The electrical cabinet on a film slitter's left side frame needs front, roof and back walls that keep dust out and carry its controls, 30 sets a year. From the frame plate's outer face (x), front edge (y) and lower edge (z), they enclose 1410 × 1250 mm (y, z) out to a door frame at x 833, with a 4 mm floor between them. Centred at x/z, the front takes 60 mm grommets at 445/80 and 265/100, 22 mm devices at 95/1004, 175/1004, 255/1004, 190/870 and 57/816, a rating plate at 700/1193, riveted at 168 × 78, and a 420 × 580 cover at 255/480, screwed at 396 × 340; the back an M32 gland at 583/35, 22 mm devices at 205/900, 285/900, 365/900, 445/900 and 695/1080, a 259 × 201 screen body at 325/1080 and a 380 × 720 cover at 255/490, screwed at 356 × 480; the roof two 178 mm fans at x/y 570/330 and 570/1140, screwed at 176 × 176.

Front, roof and back are one strip of 2 mm DC01, 833 mm wide, with two bends. That leaves no seam along the roof's front and rear edges where dust could enter, and the laser cuts every opening in the flat blank, so their places don't depend on welding.

The U can be folded in one piece because the roof, at 1410 mm, is longer than the 1250 mm walls. The wall bent first therefore still passes the press tool when the second is bent.

Each service opening is 24 mm smaller all round than its cover: 372 × 532 mm in front and 332 × 672 mm at the back. This gives the covers a rim to lie on, with 3.3 mm pilot holes for tapping screws. The openings' corners have a 20 mm radius.

Devices get 22.5 mm holes, the screen a cut-out of 260 × 202 mm and the fans 180 mm holes, each slightly larger than the body that passes through. The shell is powder coated after the housing is welded.

CAD program (CadQuery, mm):

```python
"""Left cabinet shell.

The program's x is the brief's y + 1060, its y is the brief's z + 90, and its z is 833 - the brief's x: z = 0 lies at the door frame.
The places listed below are the machine's (x, z), on the roof (x, y): its x is -1235 - the brief's x, its y and z are the brief's + 1060 and + 90.
"""

import cadquery as cq

SHEET = 2
TAPPING_PILOT = 3.3
FRAME_IN, FRAME_T, FRAME_FRONT, FRAME_Z = 1175, 60, 1060, (90, 1340)
FRAME_OUT = FRAME_IN + FRAME_T
FRAME_BACK = 2470
CABINET_X = 2070
ROOF_FANS = [(-1805, 1390), (-1805, 2200)]
ROOF_FAN_HOLE = 180
ROOF_FAN_SCREWS = 176
HATCH, HATCH_AT, HATCH_LAP = (380, 720), (-1490, 580), 24  # in the left cabinet's back, for the rewind drives behind the mounting plate
FRONT_HATCH, FRONT_HATCH_AT = (420, 580), (-1490, 570)  # in its front, behind the pedestal, for the flange bearings, the air cylinders and the nip valve
RATING_PLATE_AT = (-1935, 1283)
RATING_RIVETS = (168, 78)
RIVET_HOLE = 3.3
BUTTON_HOLE = 22.5  # 22 mm devices
FRONT_BUTTONS = [("Green button", -1490, 1094), ("Red button", -1410, 1094), ("Emergency stop", -1330, 1094)]
NIP_VALVE_AT, AIR_GAUGE_AT = (-1425, 960), (-1292, 906)
SCREEN_AT = (-1560, 1170)
SCREEN_CUT = (260, 202)
BACK_BUTTONS = [("Selector", -1680, 990), ("Green button", -1600, 990), ("Red button", -1520, 990), ("Emergency stop", -1440, 990),
                ("Main switch", -1930, 1170)]
ENTRY_HOLE, PEDESTAL_ENTRY = 60, (-1680, 150)  # plugs pass it before its split grommet goes in
ENTRIES = {"Cable entry": (PEDESTAL_ENTRY[0], 170), "Servo entry": (-1500, 190)}  # in the cabinet's front
MAINS_GLAND_AT = (-1818, 125)
MAINS_GLAND = (32, 1.5)


def corners(w, h=None, about=(0, 0)):
    h = w if h is None else h
    return [(about[0] + u * w / 2, about[1] + v * h / 2) for u in (-1, 1) for v in (-1, 1)]


def length(span):
    return span[1] - span[0]


def hatch_screws(size, about):
    return corners(size[0] - HATCH_LAP, size[1] - 240, about)


# From where to where the shell runs along the machine's x
CABINET_SPAN = (SHEET - CABINET_X, -FRAME_OUT)
start, back, top = CABINET_SPAN[0], FRAME_BACK, FRAME_Z[1]

# Workplanes on the walls, with the machine's x as their local x
front_wall = cq.Workplane(cq.Plane(origin=(FRAME_FRONT, 0, -start), xDir=(0, 0, 1), normal=(-1, 0, 0)))
back_wall = cq.Workplane(cq.Plane(origin=(back, 0, -start), xDir=(0, 0, 1), normal=(-1, 0, 0)))
roof = cq.Workplane(cq.Plane(origin=(0, top, -start), xDir=(0, 0, 1), normal=(0, 1, 0)))

# Folded sheet, open at the bottom and at both ends
inside = (
    cq.Workplane("XY", origin=(FRAME_FRONT + SHEET, FRAME_Z[0], 0))
    .box(back - FRAME_FRONT - 2 * SHEET, length(FRAME_Z) - SHEET, length(CABINET_SPAN), centered=False)
    .edges("|Z and >Y").fillet(SHEET)
)
shell = (
    cq.Workplane("XY", origin=(FRAME_FRONT, FRAME_Z[0], 0))
    .box(back - FRAME_FRONT, length(FRAME_Z), length(CABINET_SPAN), centered=False)
    .edges("|Z and >Y").fillet(2 * SHEET)
    .cut(inside)
)

# Front
devices = [(x, z) for _, x, z in FRONT_BUTTONS] + [NIP_VALVE_AT, AIR_GAUGE_AT]
shell = (
    shell.copyWorkplane(front_wall)
    .pushPoints(list(ENTRIES.values())).circle(ENTRY_HOLE / 2).cutBlind(-SHEET)
    .copyWorkplane(front_wall)
    .pushPoints(devices).circle(BUTTON_HOLE / 2).cutBlind(-SHEET)
    .copyWorkplane(front_wall)
    .pushPoints(corners(*RATING_RIVETS, RATING_PLATE_AT)).circle(RIVET_HOLE / 2).cutBlind(-SHEET)
)

# Back
shell = (
    shell.copyWorkplane(back_wall)
    .pushPoints([MAINS_GLAND_AT]).circle((MAINS_GLAND[0] + 0.5) / 2).cutBlind(SHEET)
    .copyWorkplane(back_wall)
    .pushPoints([(x, z) for _, x, z in BACK_BUTTONS]).circle(BUTTON_HOLE / 2).cutBlind(SHEET)
    .copyWorkplane(back_wall)
    .pushPoints([SCREEN_AT]).rect(*SCREEN_CUT).cutBlind(SHEET)
)

# Roof
fan_screws = [p for at in ROOF_FANS for p in corners(ROOF_FAN_SCREWS, about=at)]
shell = (
    shell.copyWorkplane(roof)
    .pushPoints(ROOF_FANS).circle(ROOF_FAN_HOLE / 2).cutBlind(-SHEET)
    .copyWorkplane(roof)
    .pushPoints(fan_screws).circle(TAPPING_PILOT / 2).cutBlind(-SHEET)
)

# Hatches
for wall, depth, size, at in ((back_wall, SHEET, HATCH, HATCH_AT), (front_wall, -SHEET, FRONT_HATCH, FRONT_HATCH_AT)):
    opening = (
        cq.Workplane(wall.plane)
        .pushPoints([at])
        .rect(size[0] - 2 * HATCH_LAP, size[1] - 2 * HATCH_LAP)
        .extrude(depth)
        .edges("|X").fillet(20)
    )
    shell = (
        shell.cut(opening)
        .copyWorkplane(wall)
        .pushPoints(hatch_screws(size, at)).circle(TAPPING_PILOT / 2).cutBlind(depth)
    )

result = shell
```
